Between a quadcopter's battery and its main circuit board we need one part that guides the first and carries the second. Datum: centreline, y toward the tail, z up from the ground.

- Battery: 30 mm wide, bottom at z 13.5, top at z 37, slides in from the tail to y -20 over the hull's floor, which is at z 13.3. A key on top, x 13.4 to 14.6 and 1.4 high, must bar it upside down. Its sprung latch, 14 mm wide, has a 10 mm wide barb at y 47.2 whose top is at z 41.35; it must hold 80 g at 10 g.
- Two blades in a 10 x 7 mm plug centred at z 31 enter its socket. The plug's flanges straddle a wall at y -22.3, and it is fitted from below.
- Board: underside at z 41.8, on grommets at (±11.8, -19) and (±11.8, 40), with 1.4 mm screws.
- Hull posts: tops at z 25.5, at (±12, -25.6) and (±18.6, 49.2).
- Motor leads climb both outer sides between y 30 and 39, while a shell slides down close by.

Quantity: 100,000 a year.

An inverted trough does both jobs: its inside is the battery's tunnel and its top is the board's table. It is ABS with 1.2 mm walls, and eight holes in the roof save mass.

The tunnel is 30.6 mm wide, so the battery slides freely. Near the front, ramps narrow the play to 0.06 mm a side, because the contacts must be in line before they meet. A groove in the roof passes the key. Upside down, the key points at the hull's floor, since the trough is open below: battery and key are 23.5 + 1.4 = 24.9 mm high, and floor and roof leave 37.3 - 13.3 = 24.0 mm, so the battery is barred by 0.9 mm.

The latch runs under a bridge on two cheeks, its underside at z 40.65, and the barb snaps up ahead of it: 0.7 mm of bite for a load of 0.080 kg x 98 m/s² = 7.8 N. The roof is open below the bridge, so the core can form it without a slide.

The board's posts pass through the grommets, and the screws seat on the posts, which sets the grommets' squeeze. The holes are blind, so that no screw point can reach the battery. Short ribs on both sides of the motor leads keep the descending shell off them.

The model, in FreeCAD:

```python
"""Deck. The battery tunnel, which carries the flight board"""

import math
import FreeCAD as App
import Part
from FreeCAD import Vector

WALL = 1.2
DRAFT = 1.0
FINE_DRAFT = 0.6
PLAY = 0.1                                              # a side, between mouldings
SMALL_SCREW = dict(d=1.4, pilot=1.1, clear=1.6, head=3.0, boss=3.2)
SIDES = (1, -1)                                         # left, right
PACK_W = 30
LATCH_W = 14
LATCH_ROOT = 34.5
BARB_Y = 47.2
CATCH_Z = (40.65, 42.2)
CATCH_END = 49.4
KEY_X = (13.4, 14.6)
KEY_H = 1.4
GUIDE_Y, GUIDE_PLAY = (-11, -3), 0.06                   # ramps centre the battery before its contacts meet
CONTACT_Z = 31
PLUG_W = 10
PLUG_H = 7
TUNNEL_W, DECK_Y, DECK_Z, TUNNEL_TOP = 30.6, (-22.3, 47.6), (25.5, 38.5), 37.3
DECK_SCREWS = ((12, -25.6), (18.6, 49.2))
BOARD_T = 1.0
FLIGHT_Z = 41.8
FLIGHT_SCREWS = ((11.8, -19), (11.8, 40))
GROMMET_D = 5
GROMMET_LIP = 0.8
GROMMET_POST = 2.7
GROMMET_SQUEEZE = 0.2
GROMMET_SEAT = FLIGHT_Z + BOARD_T + GROMMET_LIP - GROMMET_SQUEEZE
LEAD_GUARDS_Y, LEAD_GUARD_X = (28.9, 39.9), 17.35       # ribs beside the rear arms' leads


def slope(angle):
    return math.tan(math.radians(angle))


def sided(corners, side):
    return [(side * x, y, r) for x, y, r in corners]


def twins(x, y):
    return [(x, y), (-x, y)]


def oblong(w, h, r=0.0, x=0.0, y=0.0):
    return [(x + i * w / 2, y + j * h / 2, r) for i, j in ((1, -1), (1, 1), (-1, 1), (-1, -1))]


def span(x0, x1, y0, y1, r=0.0):
    return oblong(abs(x1 - x0), abs(y1 - y0), r, (x0 + x1) / 2, (y0 + y1) / 2)


def turns(corners):
    """Each corner with the directions into and out of it, and its radius."""
    points = [Vector(x, y, 0) for x, y, _ in corners]
    return [(p, (p - points[k - 1]).normalize(), (points[(k + 1) % len(points)] - p).normalize(), corners[k][2]) for k, p in enumerate(points)]


def inset(corners, by):
    """The outline moved inward, with concentric corners."""
    hand = math.copysign(1, sum(a[0] * b[1] - a[1] * b[0] for a, b in zip(corners, corners[1:] + corners[:1])))
    moved = []
    for p, a, b, r in turns(corners):
        q = p + Vector(-a.y - b.y, a.x + b.x, 0) * (hand * by / (1 + a.dot(b)))
        moved.append((q.x, q.y, r and max(r - by * hand * math.copysign(1, a.cross(b).z), 0.2)))
    return moved


def plan(corners, z=0.0):
    """The wire of an outline, at height z."""
    up = Vector(0, 0, z)
    bends = []
    for p, a, b, r in turns(corners):
        p = p + up
        half = a.getAngle(b) / 2
        bends.append((p - a * (r * math.tan(half)), p + (b - a).normalize() * (r * (1 / math.cos(half) - 1)), p + b * (r * math.tan(half))) if r else (p,))
    edges = []
    for bend, after in zip(bends, bends[1:] + bends[:1]):
        if len(bend) > 1:
            edges.append(Part.Arc(*bend).toShape())
        edges.append(Part.LineSegment(bend[-1], after[0]).toShape())
    return Part.Wire(edges)


def stack(levels):
    """A ruled body through outlines, given as (z, corners)."""
    return Part.makeLoft([plan(c, z) for z, c in levels], True, True)


def pad(corners, z0, z1, draft=DRAFT):
    """An outline drawn from z0 to z1, narrowing by its draft: a wall, rib or pocket."""
    return stack([(z0, corners), (z1, inset(corners, abs(z1 - z0) * slope(draft)))])


def post(d, z0, z1, x, y, draft=FINE_DRAFT):
    """A boss or cored hole, d across at z0, narrowing to z1 by its draft."""
    h = abs(z1 - z0)
    return Part.makeCone(d / 2, d / 2 - h * slope(draft), h, Vector(x, y, z0), Vector(0, 0, z1 - z0))


def deck_form(wall=0.0):
    """The battery tunnel as a solid; with a wall, the room inside it."""
    half = TUNNEL_W / 2 + WALL - wall
    return pad(span(-half, half, DECK_Y[0] + wall, DECK_Y[1] + 3 * wall), DECK_Z[1] - wall, DECK_Z[0] - wall, -FINE_DRAFT)


def plug_notch():
    """In the deck's front wall, open below: the contacts' housing slides up into it."""
    return pad(span(-PLUG_W / 2 - 1.5 * PLAY, PLUG_W / 2 + 1.5 * PLAY, DECK_Y[0] - 1, DECK_Y[0] + 2), DECK_Z[0], CONTACT_Z + PLUG_H / 2 + PLAY / 2, FINE_DRAFT)


def key_way():
    """The groove along the tunnel's roof for the battery's key."""
    return pad(span(KEY_X[0] - 0.3, KEY_X[1] + 0.3, DECK_Y[0] + WALL, DECK_Y[1] + 1), TUNNEL_TOP, TUNNEL_TOP + KEY_H)


def latch_way():
    """The gap in the tunnel's roof, and under the catch, that the latch stands in."""
    return pad(span(-LATCH_W / 2 - 0.5, LATCH_W / 2 + 0.5, LATCH_ROOT - 3.2, CATCH_END + 1), TUNNEL_TOP - 0.5, CATCH_Z[0])


low, top = DECK_Z
wall_x, catch_x = TUNNEL_W / 2 + WALL, LATCH_W / 2 + 0.5 + WALL

deck = deck_form()
deck = deck.fuse(pad(span(KEY_X[0] - 0.3 - WALL, wall_x, DECK_Y[0], DECK_Y[1]), top, top + KEY_H))
for side in SIDES:                                                          # ears
    (x0, y0), (x1, y1) = DECK_SCREWS
    deck = deck.fuse(pad(oblong(5, 6, 1.5, side * x0, y0 + 0.8), low, low + WALL))
    deck = deck.fuse(pad(span(side * (TUNNEL_W / 2 + 0.3), side * (x1 + 2), y1 - 3.9, y1 + 2, 1), low, low + WALL))
    for y in LEAD_GUARDS_Y:                                                 # keep the top shell's flank off the leads as it comes down
        deck = deck.fuse(stack([(z, span(side * (wall_x - 0.5), side * x, y - t / 2, y + t / 2))
                                for z, x, t in ((low, LEAD_GUARD_X + 0.15, WALL), (top - 1.5, LEAD_GUARD_X, 0.95), (top - 0.1, wall_x - 0.1, 0.9))]))
deck = deck.removeSplitter().cut(deck_form(WALL))

for side in SIDES:                                                          # centring ramps
    x = PACK_W / 2 + GUIDE_PLAY
    ramp = sided([(wall_x - 0.5, DECK_Y[0] + 0.5, 0), (wall_x - 0.5, GUIDE_Y[1], 0), (TUNNEL_W / 2 + 0.1, GUIDE_Y[1], 0), (x, GUIDE_Y[0], 0), (x, DECK_Y[0] + 0.5, 0)], side)
    deck = deck.fuse(pad(ramp, TUNNEL_TOP, TUNNEL_TOP - 4, FINE_DRAFT))

for at in DECK_SCREWS:
    for x, y in twins(*at):
        deck = deck.cut(Part.makeCylinder(SMALL_SCREW["clear"] / 2, WALL, Vector(x, y, low)))
for at in FLIGHT_SCREWS:
    for x, y in twins(*at):
        deck = deck.fuse(post(GROMMET_D - 0.4, FLIGHT_Z - GROMMET_LIP, top, x, y, -FINE_DRAFT))
        deck = deck.fuse(post(GROMMET_POST, FLIGHT_Z - GROMMET_LIP, GROMMET_SEAT, x, y))
        deck = deck.cut(post(SMALL_SCREW["pilot"], GROMMET_SEAT, top + 0.2, x, y))  # blind, so that no point reaches the battery

for x in (-6, 6):                                                           # lightening holes
    for y in (-12, -1, 10, 21):
        deck = deck.cut(pad(oblong(9, 7, 2, x, y), TUNNEL_TOP, top, 0))

for side in SIDES:                                                          # the latch's catch: a bridge on two cheeks
    deck = deck.fuse(pad(span(side * (catch_x - WALL - 0.2), side * catch_x, BARB_Y - 2.6, CATCH_END), TUNNEL_TOP, CATCH_Z[1], FINE_DRAFT))
deck = deck.fuse(pad(span(0.5 - catch_x, catch_x - 0.5, BARB_Y + 3 * PLAY, CATCH_END - PLAY), CATCH_Z[0], CATCH_Z[1], 0))
deck = deck.removeSplitter()
for way in (plug_notch(), key_way(), latch_way()):
    deck = deck.cut(way)

result = deck.removeSplitter()
Part.show(result)
```
